The toes of a soft prosthetic foot must spring back after each step. Design the leaf that does it.

Measure along the foot from the back of the heel, and sideways from its centreline. The leaf lies flat under a wooden keel whose nose ends at 174 mm and is about 42 mm wide there. Wood screws of 3 mm, with 6 mm countersunk heads, can go up into it between 135 and 158 mm. Rubber lies below and round its edges, and foam covers the rest.

A sandal slot runs between big and second toe, from 8.5 to 15 mm toward the big-toe side. Its root is at 209 mm. The leaf must stay covered there by at least 3 mm. Big toe tip: 250 mm; little toe tip: 220. The foot is about 74 mm wide at 190 mm.

The toes bend up by 25 degrees at every step. One part has to serve left and right feet; 6,000 a year.

A 3 mm leaf of PA6 bends 25 degrees over roughly 50 mm ahead of the keel. Its surface strain is 1.5 × 0.44 / 50 = 1.3 %. Nylon should stand that many times, but fatigue is to be tested.

The outline widens from 44 mm under the keel to 55 at the ball, then splits into two tongues. One reaches 236 mm in the big toe, and the other slants back across the lesser toes. The notch between them ends at 203 mm and clears the slot on both sides. All corners have 3 mm radii.

Five 3.6 mm screw holes are countersunk on both faces, so the strip is simply turned over for the other foot. That is also why it is injection moulded with its parting line at mid-thickness. The gate is at the rear edge, so the melt flows along the leaf, the way it bends.

CAD program (build123d, mm):

```python
"""Toe strip. A nylon leaf that springs the toes back. Notched round the slot, and countersunk on both faces: it is turned over for the left foot."""

from build123d import *

STRIP_T, STRIP_HOLE, STRIP_R = 3, 3.6, 3
STRIP = [(-22, 132), (22, 132), (25, 185), (22, 208), (16, 222), (-3, 232), (-6, 203), (-18, 203), (-19, 236), (-29, 236), (-30, 185)]
SCREW_D = 3
SCREWS = [(-11, 139), (11, 139), (0, 146), (-11, 154), (11, 154)]


def strip_outline():
    with BuildSketch() as outline:
        Polygon(*STRIP, align=None)
        fillet(outline.vertices(), STRIP_R)
    return outline.sketch


outline = strip_outline()
with BuildPart() as strip:
    extrude(outline, amount=STRIP_T / 2, both=True)
    with Locations(*[Rot(0, turn, 0) * Pos(x, y, STRIP_T / 2) for turn in (0, 180) for x, y in SCREWS]):
        CounterSinkHole(STRIP_HOLE / 2, SCREW_D, depth=STRIP_T, counter_sink_angle=90)

result = strip.part
```
